- This catch keeps the battery of a small quadcopter from sliding back off its contacts. A finger presses it down to release.
- Heights count from the shell's inner floor, depths forward from the tail's outer face.
- Deck: underside at 11.2, top at 12.3. A slot in from the tail lets the catch through, at its narrowest 10.5 wide and 2.57 deep. The battery's tail notch is 11 wide and 2.9 high, with its face 2.8 deep.
- Tail window: 10.8 wide, lower edge at 3.3.
- Guide slot behind the tail wall: between 1.1 and 2.6 deep.
- Spring: 2.8 across, centred 4.0 deep, 9.8 long at rest, pushing up with 1.3 N, and about 4 N when pressed.
- Load: 60 g of battery and bricks at five times gravity, 3 N rearward.
- A tail light behind it must be seen from outside.
- 20,000 a year, moulded in-house; polycarbonate walls need at least 1.0 mm.

The tail light decides the material: polycarbonate lets it through, so the shell needs no separate window. It is injection moulded, parted at the back of the flange.

The finger face is 10 wide and 8.6 high, with four ribs for grip. At rest its top stands 2.7 mm over the deck, inside the 2.9 mm notch. Pressed down 3.1 mm, it clears the battery by 0.4.

A flange 13.2 wide and 1.05 thick runs in the guide slot. It is wider than the window, so the latch can't fall out, and its top meets the deck's underside as the upper stop. It hangs 3.1 mm below the face, as far as the latch travels, so the window stays covered at rest.

A shelf 3.2 mm deep sits on the spring, with a cheek on each side to keep it centred. The 3 N load acts some 2.4 mm above the flange on a plate 10 × 2 mm, which gives about 1 MPa.

The part in CadQuery (millimetres):

```python
"""Battery latch; z points up and y rearward. Origin: level with the finger face's lower edge, 6.4 over the shell's inner floor at rest, and flush with the tail's outer face."""

from math import radians, tan

import cadquery as cq

FINE_DRAFT = 0.75  # on the spring's seat
WALL = 1.1
PLAY = 0.1
LEAD_IN = 0.3
BEAM_H = 7.8
FOOT_H = 10.8
TRAY_WALL = 1.0
CHANNEL_H = 1.2
DECK_H = 5.4
LATCH_W = 10
LATCH_H = 8.6
LATCH_CATCH = 2.7
LATCH_T = 2.4
LATCH_RIBS, LATCH_RIB_PITCH, LATCH_RIB_H, LATCH_RIB_PROUD = 4, 2, 1.0, 0.4
FLANGE_W = 13.2
FLANGE_T = 1.05
FLANGE_DROP = 3.1
SHELF_Z = 3.4
SHELF_L = 3.2
CHEEK_H = 2.5
SPRING_D = 2.8
BEAM_Z = FOOT_H + TRAY_WALL + CHANNEL_H
BELLY_Z = BEAM_Z + BEAM_H
UPPER_Z = BELLY_Z + BEAM_H + PLAY
BATTERY_Z = UPPER_Z + DECK_H
LATCH_Z = BATTERY_Z + LATCH_CATCH - LATCH_H


def forward(y, z=0):
    """A workplane that looks toward the nose."""
    return cq.Workplane("XZ", origin=(0, y, z))


def rearward(y, z=0):
    return cq.Workplane(cq.Plane(origin=(0, y, z), xDir=(-1, 0, 0), normal=(0, 1, 0)))


flange_top = UPPER_Z + DECK_H - WALL - LATCH_Z
pocket_half = SPRING_D / 2 + 2 * PLAY


def seat_outline(inset):
    """The spring seat's roof and cheeks, with every side drawn in by the inset."""
    outer = pocket_half + WALL - inset
    inner = pocket_half + inset
    foot = inset - CHEEK_H
    return [
        (-outer, foot),
        (-inner, foot),
        (-inner, inset),
        (inner, inset),
        (inner, foot),
        (outer, foot),
        (outer, WALL - inset),
        (-outer, WALL - inset),
    ]


flange = (
    rearward(-LATCH_T, (flange_top - FLANGE_DROP) / 2)
    .rect(FLANGE_W, flange_top + FLANGE_DROP)
    .extrude(FLANGE_T)
)
finger = (
    rearward(-LATCH_T, LATCH_H / 2)
    .rect(LATCH_W, LATCH_H)
    .extrude(LATCH_T - LATCH_RIB_PROUD)
    .edges("|Y")
    .fillet(0.4)
)
ribs = (
    rearward(-LATCH_RIB_PROUD, LATCH_H / 2)
    .rarray(1, LATCH_RIB_PITCH, 1, LATCH_RIBS)
    .rect(LATCH_W - 2 * LEAD_IN, LATCH_RIB_H)
    .extrude(2 * LATCH_RIB_PROUD, taper=15)
)
# seat of the spring
seat = (
    forward(-LATCH_T, SHELF_Z)
    .polyline(seat_outline(0))
    .close()
    .workplane(offset=SHELF_L)
    .polyline(seat_outline(SHELF_L * tan(radians(FINE_DRAFT))))
    .close()
    .loft(ruled=True)
)

result = flange.union(finger).union(ribs).union(seat)
```
